A robot vacuum charges through two contacts on the plastic band across its rear. Design one contact.

- Datum: the middle of the band's lower edge. The band is 2.0 mm thick and flat over a seat 16.6 mm wide.
- A sprung pin of 5 mm diameter with a round tip presses on the outer face, 2.8 mm above the edge, with 1 N. It arrives 20 degrees off square and up to 2 mm to either side.
- The charging wire joins on the band's inner face.
- Room: on the inner face up to 5.7 mm above the edge; below the edge 1.9 mm.
- Current up to 1 A at 20 V, in household dust and damp from mopping.
- The contact is fitted by hand and must stay put through daily docking.
- 100,000 a year.

The current has to pass from the outer face to the inner one, and the band's lower edge is free. So the contact is a U that wraps round that edge and needs no hole.

Phosphor bronze is springy and conducts well. The strip is 0.4 mm thick, blanked and folded on a multi-slide press, then nickel plated against damp. A plain U, 1.76 mm wide inside, has to open by 0.24 mm on the 2.0 mm band, and does not grip properly: its parallel legs have no lead-in and butt on the band's edge, and once forced home the band spreads them right at the fold. That would take about 2900 MPa, where hard phosphor bronze yields at roughly 500, so the fold stays bent and the legs splay off the band.

So the fold has an inner radius of 1.05 mm, which clears the band's edge. The inner leg leans in until the gap is 1.7 mm at 4.5 mm above the edge, and its last 1 mm flares out by 0.5 mm as a lead-in, which leaves a mouth of 2.2 mm for the band. Sprung open by 0.3 mm at the narrowest place, the clip grips with about 16 N at some 220 MPa.

Both legs rise 5.5 mm above the edge, just under the 5.7 mm ceiling inside. The pin then lands near the middle of the outer leg. The fold reaches 1.45 mm below the edge, within the 1.9 mm there.

A width of 16 mm nearly fills the seat, which stops the clip from wandering sideways. It leaves ample metal on either side of a pin that lands 2 mm off.

The model, in FreeCAD:

```python
"""Charging plate. A clip that grips the lower edge of the rear band."""

import math
import FreeCAD as App
import Part
from FreeCAD import Vector

CONTACT_W = 16.0
CONTACT_T = 0.4
CLIP_R = 1.05  # clears the band's edge
CLIP_LEG = 5.5
NIP = 1.7  # the gap where the inner leg grips the band
NIP_Z = 4.5
NIP_R = 0.8  # the bend there, on the band's side
FLARE = 34.0  # the lead-in at the inner leg's tip, in degrees


def polar(r, angle, at=(0, 0)):
    return at[0] + r * math.cos(math.radians(angle)), at[1] + r * math.sin(math.radians(angle))


# the inner leg, on the -x side, runs straight from the fold to the bend that grips
bend = CLIP_R - NIP - NIP_R, NIP_Z
lean = math.degrees(math.atan2(bend[1], -bend[0]) - math.acos((CLIP_R + NIP_R) / math.hypot(*bend)))
tip = (CLIP_LEG - polar(NIP_R, FLARE, bend)[1]) / math.cos(math.radians(FLARE))


def course(depth):
    """The strip's course at a depth from its inner face: from the inner leg's tip round the fold to the outer leg's."""
    points = [polar(tip, 90 + FLARE, polar(NIP_R - depth, FLARE, bend)),
              *[polar(NIP_R - depth, a, bend) for a in (FLARE, 0, -lean)],
              *[polar(CLIP_R + depth, a) for a in (180 - lean, 270, 360)],
              (CLIP_R + depth, CLIP_LEG)]
    return [Vector(x, -CONTACT_W / 2, z) for x, z in points]


def run(p):
    return [Part.makeLine(p[0], p[1]), Part.Arc(p[1], p[2], p[3]).toShape(), Part.makeLine(p[3], p[4]),
            Part.Arc(p[4], p[5], p[6]).toShape(), Part.makeLine(p[6], p[7])]


inside, outside = course(0), course(CONTACT_T)[::-1]
strip = Part.Face(Part.Wire([*run(inside), Part.makeLine(inside[-1], outside[0]),
                             *run(outside), Part.makeLine(outside[-1], inside[0])]))
clip = strip.extrude(Vector(0, CONTACT_W, 0))

result = clip
Part.show(result)
```
